Each arm of our folding drone is locked by a hand-turned steel screw that rises into a lug on the arm. The aluminium lug can't take that wear, so it needs a lining: 400 a year.

The lug has a 12 mm bore, 11 mm deep, open downward, in an end of 8.5 mm radius. A gap of 1.3 mm separates it from the fixed lug below. The screw is 8 mm thick. From the lug's lower face it narrows over 4.5 mm of length, by 1 mm in diameter for every 3 mm, and then runs to a 2.5 mm point.

With the arm shut, the bore's axis lies 0.5 mm outboard of the screw's. Tightening must pull the arm inboard with 1 kN. The point must also find its way in with the arm 3.5 degrees short of shut; the fold pin is 54 mm away. Dust and spray get in.

The screw turns under load against this piece, in dirt and without regular greasing. Phosphor bronze runs well against steel, resists the spray, and beds in where the two tapers touch along a line.

The bore repeats the screw's 1:3 taper but starts at 9 mm, not 8. With its axis 0.5 mm outboard, its inboard side just meets the screw, and each further turn draws the arm in.

At 54 mm, 3.5 degrees is 3.3 mm. With the 0.5 mm offset and half the point's 2.5 mm, the mouth must reach 5.05 mm from its axis, so it opens to 11 mm across.

Outside, the body is 8 mm long and 0.04 mm oversize for a press fit, with a relieved tip to start it straight. A 15 mm flange sets the depth and gives the mouth its metal. At 1 mm thick it stays 0.3 mm clear of the fixed lug.

It is turned and parted off, then bored from the flange side.

The model, in build123d:

```python
"""Lock seat."""

from build123d import *

PRESS = 0.04
LUG_GAP = 0.3
LAP_GAP = 1.3
PIN_D = 8
LOCK_TAPER = 1 / 3
LOCK_DRAW = 0.5
LOCK_SEAT, LOCK_SEAT_FLANGE, LOCK_MOUTH = (12, 8), 15, 11


def half_section(points):
    """The face that is revolved about Z: (radius, height) corners."""
    with BuildSketch(Plane.XZ) as section:
        Polygon(*points, align=None)
    return section.sketch


def press_seat(d, length, flange, flange_t):
    """The outside of a flanged bush whose flange lies under z = 0, from its tip."""
    tight = (d + PRESS) / 2
    return (d / 2 - 0.25, length), (tight, length - 1), (tight, 0), (flange / 2, 0), (flange / 2, -flange_t)


SEAT_FLANGE_T, SEAT_BORE_R = LAP_GAP - LUG_GAP, PIN_D / 2 + LOCK_DRAW
LOCK_SEAT_PROFILE = (*press_seat(*LOCK_SEAT, LOCK_SEAT_FLANGE, SEAT_FLANGE_T), (LOCK_MOUTH / 2, -SEAT_FLANGE_T), (SEAT_BORE_R, 0),
                     (SEAT_BORE_R - LOCK_SEAT[1] * LOCK_TAPER / 2, LOCK_SEAT[1]))

with BuildPart() as part:
    revolve(half_section(LOCK_SEAT_PROFILE), Axis.Z)

result = part.part
```
